The measuring eyepiece of a bench hardness tester plugs into a fixed tube, turns by exactly 90° between two stops, and must stay wherever it is left, with a drag of about 0.35 N m. This part is its plug, 400 a year. From the tube's mouth, the bore is 23.2 mm and 27 deep, the outside is 28 mm, and a flat-ended M3 screw enters 9 mm inside, with its tip 10.3 mm from the axis. The eyepiece's rear plate, 4 mm thick with a 22 mm bore, starts 1 mm outside the mouth and has a slide running over its far face; a 14 mm light path must stay open.

Turning from one aluminium bar keeps plug, collar and press seat concentric with the light path.

- **Fit.** 23.15 mm runs in the tube with 0.05 of play. The plug goes 23 mm in, 4 short of the bore's end.
- **Drag.** Two O-rings of 1.5 mm cord lie in grooves of 20.75 mm diameter. The tube squeezes them to 1.23 mm, about 18%. The drag is an estimate, to be tested.
- **Retention and stops.** The screw's tip runs in a groove 3.1 mm wide, which holds the eyepiece in. The groove's floor is 20.6 mm across, level with the tip, so the screw is backed off a quarter turn, 0.13 mm, and kept there with thread lock; otherwise it would rub and add to the drag. Two 2 mm pins in the groove stop it. They stand 116.8° apart, because pin and screw together take up 13.4° at each end.
- **Plate end.** A 1 mm collar fills the gap at the mouth. The seat is 22.06 mm for a press fit, and 3.8 mm long so that it stays below the slide.

The part in build123d (millimetres):

```python
"""Eyepiece spigot. z runs toward the eye from the rear plate's near face, 1 mm outside the tube's mouth; names with U count the same way, with the mouth at 133."""

from math import cos, radians, sin
from build123d import *

Z = Vector(0, 0, 1)
CUT = Mode.SUBTRACT
PRESS, RUN = 0.03, 0.05  # a shaft's oversize on the radius in a press fit, and its undersize on the diameter in a running fit
GRIP = 0.02  # how much smaller a seat is than the bought ring or pin that it holds


def polar(radius, angle, z=0):
    return Vector(radius * cos(radians(angle)), radius * sin(radians(angle)), z)


def span(size, middle=0):
    return middle - size / 2, middle + size / 2


def at(origin, z_dir=Z, x_dir=None):
    """The place of a piece whose own z points along z_dir."""
    return Location(Plane(origin=origin, x_dir=x_dir, z_dir=z_dir))


TUBE_END_U = 133
TUBE_D = 28
TUBE_BORE = 23.2  # standard eyepiece tube
EYEPIECE_SPIGOT_L = 24
GROOVE_U, GROOVE_R, SPIGOT_SEAT = 124, 10.3, 22
DRAG_GROOVE = (20.75, 2)
DRAG_US = (114, 118.5)
LIMIT_PIN, LIMIT_ANGLES = (2, 4), (180 - 13.4, 270 + 13.4)  # with the screw at 180 degrees they leave a quarter turn
BACK_U = 134
FIELD_D = 14


def outline(corners, plane=Plane.XY):
    """A sketch through corners (u, v) or (u, v, radius); a negative radius is a chamfer."""
    with BuildSketch(plane) as sketch:
        Polygon(*[c[:2] for c in corners], align=None)
        for u, v, radius in [c for c in corners if len(c) > 2]:
            corner = sketch.vertices().sort_by_distance((u, v, 0))[0]
            fillet(corner, radius) if radius > 0 else chamfer(corner, -radius)
    return sketch.sketch


def turned(*profile, mode=Mode.ADD):
    """Revolves a closed profile of (diameter, z) or (diameter, z, radius) about z."""
    revolve(outline([(d / 2, *rest) for d, *rest in profile], Plane.XZ), Axis.Z, mode=mode)


def pins(places, along, d, length, mode=Mode.ADD):
    with Locations(*[at(p, along) for p in places]):
        Cylinder(d / 2, length, align=(Align.CENTER, Align.CENTER, Align.MIN), mode=mode)


def holes(places, along, d, depth):
    pins(places, along, d, depth, CUT)


d, collar, (near, far) = TUBE_BORE - RUN, TUBE_END_U - BACK_U, span(3.1, GROOVE_U - BACK_U)
with BuildPart() as spigot:
    turned((FIELD_D, -EYEPIECE_SPIGOT_L), (d, -EYEPIECE_SPIGOT_L, -0.5), (d, near), (2 * GROOVE_R, near), (2 * GROOVE_R, far), (d, far), (d, collar), (TUBE_D, collar), (TUBE_D, 0),
           (SPIGOT_SEAT + 2 * PRESS, 0), (SPIGOT_SEAT + 2 * PRESS, 3.8, -0.3), (FIELD_D, 3.8))
    for low, high in [span(DRAG_GROOVE[1], u - BACK_U) for u in DRAG_US]:
        turned((DRAG_GROOVE[0], low), (TUBE_D, low), (TUBE_D, high), (DRAG_GROOVE[0], high), mode=CUT)
    for angle in LIMIT_ANGLES:
        holes([Z * (GROOVE_U - BACK_U)], polar(1, angle), LIMIT_PIN[0] - GRIP, TUBE_D)

result = spigot.part
```
